A robot's tool hose, 64 mm thick, makes a sprung return loop on top of the forearm, and this piece carries it; we need 800 a year. Measured from the elbow axis (x forward, y sideways) and up from two pads on the arm, it is held by M8 threads at x −150 and 170, y ±45. On top stand a hose guide and a hose clamp at x 116, y −56 and 186, and below hangs a conduit clamp at (170, 188), each with two M8 screws 108 mm apart in y; the loop's bend is centred at x −385. A hood drops over it, with side walls whose inner faces are at y −130 and 260 and M5 screws from outside at x −330, −30 and 170, 20 mm up. The loop weighs 3.5 kg, and the arm moves fast in a wet, dusty hall.

The clamps and the hood ask for a wide, flat floor with two upright sides, which is a folded sheet. It is laser cut from 3 mm DC01 with every hole in the same pass, folded twice and powder coated.

It is 389 mm wide over its sides, to go inside the hood, and 635 mm long, from x −430 to 205. The whole gap between the hood's walls is 390 mm, and at that width some 0.08 mm of powder on each side would make the tray about 0.16 mm too wide. The hood's screws draw its walls in over the small gap that is left. The rear overhangs the last screws by 280 mm under the loop, and a flat sheet would flap there. The two sides, 30 mm high, make it a channel that is over forty times as stiff as the bare floor.

The sides also take the hood. Three 6.4 mm holes in each hold self-clinching M5 nuts, because nobody can reach inside with a spanner once the hood is on.

The clamps' 9 mm holes go through the floor, so their screws have nuts on the other side. Both ends stay open for the hose.

The part in FreeCAD (millimetres):

```python
"""Hose tray."""

import math
import FreeCAD as App
import Part
from FreeCAD import Vector

CLEAR = {3: 3.4, 4: 4.5, 5: 5.5, 6: 6.6, 8: 9, 10: 11, 12: 13.5, 16: 17.5, 24: 25}

CLAMP_BOLTS = [(0, -54), (0, 54)]
TRAY_PADS = [-150, 170]
TRAY_BOLTS = [(x, y) for x in TRAY_PADS for y in (-45, 45)]
TRAY_Y, TRAY_X, TRAY_T = (-130, 260), (-430, 205), 3  # the hood's side passes 11 clear of the screws on the robot's upper arm
TRAY_PLAY = 0.5  # between each side of the tray and the hood's wall, with room for the powder coat
FLOOR_Y = (TRAY_Y[0] + TRAY_PLAY + 6, TRAY_Y[1] - TRAY_PLAY - 6)  # the tray's flat floor, between its bends
HOSE_LEGS = (-56, 186)
CLINCH_HOLE = 6.4
TRAY_SCREWS, TRAY_RIM = (-330, -30, 170), 24
TRAY_CLAMPS, CONDUIT_CLAMP = [(116, y) for y in HOSE_LEGS], (170, 188)

radius = 3  # inside the bends
outer = radius + TRAY_T
bend_z = outer  # height of the bends' axes
top = bend_z + TRAY_RIM
y0, y1 = FLOOR_Y


def point(y, z):
    return Vector(TRAY_X[0], y, z)


def line(a, b):
    return Part.LineSegment(point(*a), point(*b)).toShape()


def bend(y, r, side):
    """A quarter circle between the floor and the rim; side is -1 or 1 along y."""
    s = r * math.sqrt(0.5)
    return Part.Arc(point(y + side * r, bend_z), point(y + side * s, bend_z - s), point(y, bend_z - r)).toShape()


# the folded section, drawn across the tray
profile = Part.Wire([
    line((y0 - outer, top), (y0 - outer, bend_z)),
    bend(y0, outer, -1),
    line((y0, 0), (y1, 0)),
    bend(y1, outer, 1),
    line((y1 + outer, bend_z), (y1 + outer, top)),
    line((y1 + outer, top), (y1 + radius, top)),
    line((y1 + radius, top), (y1 + radius, bend_z)),
    bend(y1, radius, 1),
    line((y1, TRAY_T), (y0, TRAY_T)),
    bend(y0, radius, -1),
    line((y0 - radius, bend_z), (y0 - radius, top)),
    line((y0 - radius, top), (y0 - outer, top)),
])
tray = Part.Face(profile).extrude(Vector(TRAY_X[1] - TRAY_X[0], 0, 0))

# holes in the floor
floor_holes = TRAY_BOLTS + [(x, y + v) for x, y in TRAY_CLAMPS + [CONDUIT_CLAMP] for _, v in CLAMP_BOLTS]
holes = [Part.makeCylinder(CLEAR[8] / 2, TRAY_T + 2, Vector(x, y, -1)) for x, y in floor_holes]

# clinch holes, through both rims
holes += [Part.makeCylinder(CLINCH_HOLE / 2, TRAY_Y[1] - TRAY_Y[0], Vector(x, TRAY_Y[0], bend_z + 14), Vector(0, 1, 0))
          for x in TRAY_SCREWS]

result = tray.cut(holes)
Part.show(result)
```
